House a small water-conductance meter on the outside of a boat's frame rail, in rain and splash. Two a year.

The board is 59 x 30, with corners of 3 mm radius, and 1.6 thick, 7 mm high over the can on top, with solder joints below. It has M3 holes at (−25, −9) and (25, 9) from its centre. Two 3 mm probe leads arrive at the forward end and one 4 mm lead leaves at the aft end, each end through an M12 x 1.5 gland, 15 mm across flats with an 8 mm thread.

The rail is 20 mm high. M5 nuts slide in a slot along the middle of its outer face. You have 53 mm outward from that face, and 40 above a level 5 mm under the slot's middle. A flat cover with a foam gasket will be made to suit yours.

Someone will lean on it: 100 N down at the outer edge.

Glands need thread in the wall, and a leaning hand needs stiff mounts. A block of 6061 gives both, and milling suits two a year. Powder coating protects it.

The box is 76 x 44 x 31. Its end walls are 7 mm thick for the M12 threads; the sides are 4. The board rests on ledges 10 mm up, and a deeper well between them leaves 8 mm for solder joints over a 2 mm floor. A rebate 1 mm deep round the mouth squeezes 1.5 mm foam by a third, and four M3 threads in the corners hold the cover.

Ears 5 mm thick and 14 high carry M5 screws 48 mm either side of the middle. 100 N at 44 mm, over the 5 mm between screws and lower edge, pulls each with 440 N. On a 10 mm lever that bends the ear to 4,400 / 58 mm³ = 76 MPa. Radii of 4.5 mm ease its root.

The model, in CadQuery:

```python
"""Meter box. The origin is the middle of its underside, 5 mm under the middle of the rail's slot. X runs aft, Z up, and the face at y = 22 lies on the rail."""

import math
import cadquery as cq

SIDES = (-1, 1)
PG13 = 20.4  # PG13.5 thread, not used in this box
TAP_DRILL = {3: 2.5, 4: 3.3, 5: 4.2, 8: 7, 12: 10.5, 16: 14.5, PG13: 19}
CLEAR = {3: 3.4, 4: 4.5, 5: 5.5}
BLIND_M3 = (3, 6, 7.5)
HULL_H = 150
KEEL_Z = 78
DECK_Z = KEEL_Z + HULL_H
PAD_T = 12
PROFILE = 20
CROSS_Z = DECK_Z + PAD_T + PROFILE / 2
RAIL_Z = CROSS_Z + PROFILE
BOX_Z = 265
BOX_L = 76
BOX_W = 44
BOX_H = 31
BOX_R = 3
BOX_EAR_L, BOX_EAR_T, BOX_EAR_H = 17, 5, 14
BOX_ROOM, BOX_WELL, BOX_LEDGE_Z, BOX_FLOOR, BOX_ROOM_R = (62, 36), (42, 36), 10, 2, 8  # inside
BOX_GLAND = (-4, 20)
BOX_SEAL_GAP = 1
BOX_SEAL_W = 2.5
BOX_LID_SCREWS = [(i * 33.5, j * 17.5) for i in SIDES for j in SIDES]
BOX_BOARD_SCREWS = [(i * 25, i * 9) for i in SIDES]
BOX_EAR_SCREW = BOX_L / 2 + 10


def rounded_block(length, width, r, height, origin=(0, 0, 0)):
    """A block with rounded upright edges, standing on origin."""
    return (
        cq.Workplane("XY", origin=origin)
        .box(length, width, height, centered=(True, True, False))
        .edges("|Z")
        .fillet(r)
    )


def bore(d, depth, thread=0, thread_depth=0):
    """The room that a drill leaves under z = 0, with its point and, if tapped, its thread."""
    mouth = [(thread / 2, 0), (thread / 2, -thread_depth), (d / 2, -thread_depth)] if thread else [(d / 2, 0)]
    tip = (0, -depth - d / 2 / math.tan(math.radians(59)))
    return (
        cq.Workplane("XZ")
        .polyline([(0, 0), *mouth, (d / 2, -depth), tip])
        .close()
        .revolve(360, (0, 0), (0, 1))
    )


def tapped(thread, thread_depth, depth):
    return bore(TAP_DRILL[thread], depth, thread, thread_depth)


def gasket_rebate(room, r):
    return *(side + 2 * BOX_SEAL_W for side in room), r + BOX_SEAL_W


# ears on the rail
ear_y = BOX_W / 2 - BOX_EAR_T
foot = (
    rounded_block(BOX_L, BOX_W, BOX_R, BOX_EAR_H)
    .union(rounded_block(BOX_L + 2 * BOX_EAR_L, BOX_EAR_T, 1, BOX_EAR_H, (0, (BOX_W - BOX_EAR_T) / 2, 0)))
    .edges("|Z")
    .edges(cq.selectors.BoxSelector((-BOX_L / 2 - 1, ear_y - 1, 0), (BOX_L / 2 + 1, ear_y + 1, BOX_EAR_H)))
    .fillet(4.5)
)
box = rounded_block(BOX_L, BOX_W, BOX_R, BOX_H).union(foot)

for size, floor in (
    (gasket_rebate(BOX_ROOM, BOX_ROOM_R), BOX_H - BOX_SEAL_GAP),
    ((*BOX_ROOM, BOX_ROOM_R), BOX_LEDGE_Z),
    ((*BOX_WELL, BOX_ROOM_R), BOX_FLOOR),
):
    box = box.cut(rounded_block(*size, BOX_H, (0, 0, floor)))

screw_hole = tapped(*BLIND_M3)
for place in [(x, y, BOX_H) for x, y in BOX_LID_SCREWS] + [(x, y, BOX_LEDGE_Z) for x, y in BOX_BOARD_SCREWS]:
    box = box.cut(screw_hole.translate(place))

box = box.cut(cq.Workplane("YZ", origin=(0, *BOX_GLAND)).circle(6).extrude(BOX_L, both=True))
box = box.cut(
    cq.Workplane("XZ", origin=(0, 0, RAIL_Z - BOX_Z))
    .pushPoints([(side * BOX_EAR_SCREW, 0) for side in SIDES])
    .circle(CLEAR[5] / 2)
    .extrude(-BOX_W)
)

result = box
```
